A sheet-metal housing on a cutting machine's moving seat hangs from an inner wall, and a cable chain pulls down with an estimated 150 N far out on its other side. Two small supports near the outer edge must take that load to the seat, so that the inner wall isn't twisted. They stand 106 mm outboard of the inner wall and the chain 263 mm. Lengthways they are 319 mm apart, and the chain pulls 129 mm behind the rear one. At each support, the housing's upright 2 mm side wall ends 9 mm above the seat, and an M6 thread in the seat lies 12.5 mm from that wall's inner face and 16 mm from the seat's edge. Room above is free. 480 are needed a year.

Taking moments about the inner wall, two supports carry 150 x 263 / 106 = 372 N together. They don't share it evenly, since the chain pulls behind the rear one. To be safe I put all 372 N in line with the chain: the rear support then carries 372 x (319 + 129) / 319 = 522 N, and the front one's screw holds against a lift of 150 N. On a face of 25 x 30 mm, 522 N is less than 1 MPa. Any small block will do, so I choose the cheapest: a piece sawn from S235 flat bar, 25 x 30 x 20 mm, with one hole.

The 25 mm length puts the hole in the middle when the block lies against the side wall. The 30 mm width stays 1 mm inside the seat's edge. At 20 mm high, the block overlaps the wall by 11 mm, which is enough for a weld to 2 mm sheet.

The hole is 6.6 mm for an M6 screw, so the housing can settle into place before it is tightened. A folded tab on the housing would save the part, and it would be strong enough: the wall's load comes down about 3 mm from where the tab lies flat, which gives 522 x 3 / (30 x 2² / 6) = 78 MPa in a tab 30 mm wide. But its height would depend on the housing's folds, and the screw would pull any gap shut and twist the inner wall. The block is set to height before it is welded.

The model, in CadQuery:

```python
"""Housing foot. Stands on the seat, so that the cable chain's load doesn't twist the housing's inner wall.
Drawn from the screw's axis, with z from the seat's top; x runs across the side wall, y toward the seat's outer edge"""

import cadquery as cq

HOUSING_FOOT = (25, 30, 20)
CLEARANCE = {3: 3.4, 4: 4.5, 5: 5.5, 6: 6.6, 8: 9, 10: 11, 12: 13.5}

length, width, height = HOUSING_FOOT
foot = (
    cq.Workplane("XY")
    .rect(length, width)
    .circle(CLEARANCE[6] / 2)
    .extrude(height)
)

result = foot
```
